This is the upper surface of a drone's detachable starboard outer wing, bonded over a finished frame of ribs and webs.

Datum: the aileron's hinge line at the panel's inboard end.

- The panel is 746 mm long. Its leading edge lies 179 mm ahead of the hinge line inboard, 147 mm at 434 mm out, and 83 mm at the tip, on a smooth curve.
- The surface rises 13% of that distance above the level of the leading edge.
- Webs and strips support it at most 56 mm apart, except round the servo and beyond the last rib, near the tip.
- The aileron's round nose, of 8 mm radius inboard and 4 mm at the tip, turns at the rear edge.
- A servo is changed through a window 28 to 79 mm ahead of the hinge line and 351 to 389 mm out. Its lid has four M3 screws, 21 and 86 mm ahead, 357 and 402 mm out.
- Sun warms the skin and the aluminium spar under it by 30 K.
- Sixty a year.

The frame beneath carries the bending, so this skin has to hold its shape, close the box and stay smooth. Polycarbonate sheet formed over a tool gives the curved leading edge in one shot, and a router then trims the edges and the window. The shape is open below, so it lifts straight off the tool.

Sun decides the thickness. The sheet wants to grow more than the spar: 45 × 10⁻⁶ × 30 K × 2,300 MPa = 3.1 MPa of compression. A 56 mm panel of 1.2 mm sheet buckles at 3.6 × 2,300 × (1.2/56)² = 3.8 MPa. At 1.0 mm it would buckle at 2.6, and the wing would ripple. The margin is small, so forming must not thin the sheet much.

Two places need more than the sheet. Round the servo the supports stand up to 83 mm apart, and beyond the last rib up to 102 mm. By the same sum bare sheet buckles there at 1.7 and 1.1 MPa, well under 3.1, and would ripple. So each place has polycarbonate strip, 4 mm wide and 6 mm deep, glued spanwise under the skin about midway between the supports. It grows with the sheet, and once glued on it is over 15 times as stiff as the 102 mm of sheet that it steadies. That leaves the sheet at most 40 mm wide round the servo and 51 mm beyond the last rib, where it buckles at 7.5 and 4.6 MPa. Beyond the last rib one piece does. Round the servo the middle line crosses the window and the servo, so there it takes two short pieces, each glued 15 mm along the web that ends on that side: one stops at the window's inboard edge, the other just clear of the servo's outboard end. Between the two, the servo's rib holds the sheet. The skin left beside the window is at most 17 mm wide with one free edge, and buckles at 0.39 × 2,300 × (1.2/17)² = 4.5 MPa.

The rear edge stops 5.5 mm ahead of the hinge line. The window has 3.5 mm corner radii, since sharp corners start cracks in polycarbonate. Four 3.4 mm holes take the lid's screws.

CAD program (CadQuery, mm):

```python
"""Starboard upper skin.

x points forward, y to port, z up. The origin lies in the aircraft's middle plane; the brief's datum is at (-121, -965.5, 0).
z = 0 is the parting, level with the leading edge, where the upper and lower skins meet.
"""

import math
import cadquery as cq

SEAM = 0.09
SCREW_CLEAR = 3.4
WING_SKIN = 1.2
PANEL_Y, AILERON_END, PANEL_GAP = 965, 1712, 0.5
LEADING = [(965, 58), (1100, 57), (1250, 52), (1400, 42), (1530, 26), (1650, 4), (1760, -24)]  # y, x
HINGE_PANEL, HINGE_TIP = -121, -94  # x of the hinge line at the panel joint and the aileron's end
FLAP_R = 8
AILERON_TIP_R = 4
SKIN_LIP = 5.5  # the skins end this far ahead of the hinge line
CROWN = 0.13  # height over the parting, as a share of the chord ahead of the hinge
AILERON_HORN_Y = 1346
WING_ROD = 62
SERVO_RISE = 3.6
WINDOW_X, WINDOW_Y = (-34, 17), (-27, 11)  # the way to the aileron's servo, from its arm
LID_SCREW_Y = (-21, 24)
LID_SCREW = 7
STRIP_W, STRIP_DEPTH = 4, 6  # polycarbonate strips, glued under the skin once it is trimmed
STRIPS = [(-57.9, 1261, 1320), (-56.1, 1382, 1411), (-42, 1549.5, 1671)]  # x of the rear face, first and last station; the window's edge ends the first

FOIL = (0, 0.04, 0.09, 0.15, 0.22, 0.3, 0.4, 0.5, 0.6, 0.7, 0.8, 0.9, 1)


def between(a, b, share):
    return a + (b - a) * share


def leading(y):
    """x of the wing's leading edge."""
    near = sorted(LEADING, key=lambda p: abs(p[0] - y))[:4]
    return sum(x * math.prod((y - v) / (u - v) for v, _ in near if v != u) for u, x in near)


def hinge_x(y):
    return between(HINGE_PANEL, HINGE_TIP, (y - PANEL_Y) / (AILERON_END - PANEL_Y))


def hinge_r(y):
    return between(FLAP_R, AILERON_TIP_R, (y - PANEL_Y) / (AILERON_END - PANEL_Y))


def wing_point(y, t, wall=0):
    """A point (x, z) of the upper surface: t runs from 0 at the nose to 1 at the hinge; wall moves it inward."""
    chord = leading(y) - hinge_x(y)
    high = chord * CROWN

    def surface(s):
        u, peak = s * s, 0.38
        nose = (1 - (1 - min(u / peak, 1)) ** 2) ** 0.5
        z = high * nose ** 1.12 + (hinge_r(y) - high) * (max(u - peak, 0) / (1 - peak)) ** 1.9
        return cq.Vector(leading(y) - chord * u, z)

    along = (surface(t + 1e-4) - surface(t)).normalized() if t else cq.Vector(0, 1)
    p = surface(t) + cq.Vector(-along.y, along.x) * wall
    return p.x, p.y


def wing_line(y, wall=0):
    """The surface from the nose to the hinge at station y, as points in space."""
    return [cq.Vector(x, y, z) for x, z in (wing_point(abs(y), t, wall) for t in FOIL)]


def wing_z(y, x):
    """The height of the surface at x."""
    low, high = 0.02, 1.1
    for _ in range(24):
        t = (low + high) / 2
        low, high = (t, high) if wing_point(abs(y), t)[0] > x else (low, t)
    return wing_point(abs(y), t)[1]


def curve(points):
    return cq.Edge.makeSpline(points, parameters=list(range(len(points))))


def section(y):
    """The skin's outline at station y."""
    outer, inner = wing_line(y), wing_line(y, WING_SKIN)
    return cq.Wire.assembleEdges([
        curve(outer),
        cq.Edge.makeLine(outer[-1], inner[-1]),
        curve(inner[::-1]),
        cq.Edge.makeLine(inner[0], outer[0]),
    ])


def seat(x, y):
    """A plane on the upper skin, square to it."""
    def surface(u, v):
        return cq.Vector(u, v, wing_z(v, u))

    normal = (surface(x + 2, y) - surface(x - 2, y)).cross(surface(x, y + 0.5) - surface(x, y - 0.5))
    return cq.Plane(origin=surface(x, y), normal=normal.normalized())


OUTER_STATIONS = [between(PANEL_Y + PANEL_GAP, AILERON_END - SEAM, k / 10) for k in range(11)]

# A skin of even wall between the stations, trimmed at the parting and ahead of the hinge line
first, last = OUTER_STATIONS[0] - 10, OUTER_STATIONS[-1] + 10
behind = (
    cq.Workplane("XY", origin=(0, 0, -40))
    .polyline([
        (hinge_x(last) + SKIN_LIP, -last),
        (hinge_x(first) + SKIN_LIP, -first),
        (-200, -first),
        (-200, -last),
    ])
    .close()
    .extrude(80)
)
below = cq.Workplane("XY", origin=(0, 0, -1)).rect(600, 4000).extrude(1 + SEAM)
result = (
    cq.Workplane(obj=cq.Solid.makeLoft([section(-y) for y in OUTER_STATIONS]))
    .cut(behind)
    .cut(below)
)

for x, *ys in STRIPS:
    top = [(-y, wing_z(y, x + STRIP_W / 2) - WING_SKIN / 2) for y in ys]  # drawn half a wall into the sheet, to join it
    bottom = [(y, z - WING_SKIN / 2 - STRIP_DEPTH) for y, z in top[::-1]]
    result = result.union(
        cq.Workplane("YZ", origin=(x, 0, 0)).polyline(top + bottom).close().extrude(STRIP_W)
    )

# x and y of the servo's arm, y as in the port wing
reach = math.sqrt(WING_ROD ** 2 - SERVO_RISE ** 2)
arm_x = hinge_x(AILERON_HORN_Y) + reach
arm_y = AILERON_HORN_Y - reach * (HINGE_TIP - HINGE_PANEL) / (AILERON_END - PANEL_Y)

# The window through which the servo is changed
result = result.cut(
    cq.Workplane("XY")
    .moveTo(arm_x + sum(WINDOW_X) / 2, -(arm_y + sum(WINDOW_Y) / 2))
    .rect(WINDOW_X[1] - WINDOW_X[0], WINDOW_Y[1] - WINDOW_Y[0])
    .extrude(40)
    .edges("|Z")
    .fillet(3.5)
)

# The lid's screws, square to the skin
for u in (WINDOW_X[0] - LID_SCREW, WINDOW_X[1] + LID_SCREW):
    for v in LID_SCREW_Y:
        result = result.cut(
            cq.Workplane(seat(arm_x + u, -(arm_y + v))).circle(SCREW_CLEAR / 2).extrude(3, both=True)
        )
```
